- Holds a 10 kV cable terminal off an earthed steel beam, indoors.
- Tests: 35 kV for a minute and 75 kV impulse. At least 125 mm of air between live metal and the beam.
- Foot: 60 mm across, held by one M12 stud on the beam's flat side. That flat ends 21 mm above the stud's axis, where the beam's edge is rounded off.
- Head: an M12 stud for cable lug and lead.
- Both studs screw into grooved brass inserts, 22 mm in diameter and 40 mm long, buried flush in the ends.
- The cable pulls sideways with 500 N, 174 mm from the beam.
- Dust settles between yearly cleanings.
- 1,500 a year.

Air clearance sets the length: 140 mm, against the 125 mm required. Between the buried inserts 60 mm of solid resin remains.

Epoxy gelled under pressure grips the inserts and needs no machining. The mould opens across the axis, so the ribs' flanks lean and their corners are rounded to 1.5 mm.

Dust makes the surface path matter as much as the air gap. Seven ribs, 60 mm across on a 44 mm waist, lengthen it to over 200 mm. They are no wider than the foot, so the whole post fits a plain 60 mm envelope.

The cable's pull bends the waist most just above the foot: 500 N × 159 mm on a 44 mm section, less the insert's bore, is about 10 MPa. Cast epoxy breaks at several times that. The foot is a full disc, 14 mm thick, and the head one of 12 mm. At the top the foot overhangs the beam's flat by 9 mm. Even if the post tipped over that edge, 500 N × 174 mm over 21 mm would ask only about 4.1 kN of the M12 stud.

The part in CadQuery (millimetres):

```python
"""HV insulator."""

import cadquery as cq

POST_D = 60
POST_L = 140
POST_WAIST_D = 44
POST_HEAD = 12
POST_FOOT = 14
POST_RIBS, POST_RIB_PITCH, POST_RIB_TIP, POST_RIB_ROOT = 7, 11, 4, 7
POST_INSERT_D = 22
POST_INSERT_L = 40
KEY_W = 4
KEY_DEPTH = 1
INSERT_CHAMFER = 1


def insert_blank(d, length):
    """A cast-in insert before drilling, its face at z = 0. Its groove keys it in the resin against the pull, its knurl, which isn't drawn, against the torque."""
    groove = (
        cq.Workplane("XY", origin=(0, 0, -(length + KEY_W) / 2))
        .circle(d / 2 + KEY_DEPTH)
        .circle(d / 2 - KEY_DEPTH)
        .extrude(KEY_W)
    )
    return (
        cq.Workplane("XY")
        .circle(d / 2)
        .extrude(-length)
        .faces("<Z")
        .edges()
        .chamfer(INSERT_CHAMFER)
        .cut(groove)
    )


outer, waist, flank = POST_D / 2, POST_WAIST_D / 2, (POST_RIB_ROOT - POST_RIB_TIP) / 2
corners = [(outer, 0), (outer, POST_FOOT), (waist, POST_FOOT + flank)]
for k in range(1, POST_RIBS + 1):
    z = POST_FOOT + k * POST_RIB_PITCH
    corners += [(waist, z - POST_RIB_TIP - flank), (outer, z - POST_RIB_TIP), (outer, z), (waist, z + flank)]
corners += [(waist, POST_L - POST_HEAD - flank), (outer, POST_L - POST_HEAD), (outer, POST_L)]

profile = (
    cq.Sketch()
    .polygon([(0, 0), *corners, (0, POST_L), (0, 0)])
    .vertices("not <X")
    .fillet(flank)
)
blank = insert_blank(POST_INSERT_D, POST_INSERT_L)
post = (
    cq.Workplane("XZ")
    .placeSketch(profile)
    .revolve(360, (0, 0, 0), (0, 1, 0))
    .cut(blank.rotate((0, 0, 0), (1, 0, 0), 180))
    .cut(blank.translate((0, 0, POST_L)))
)

result = post
```
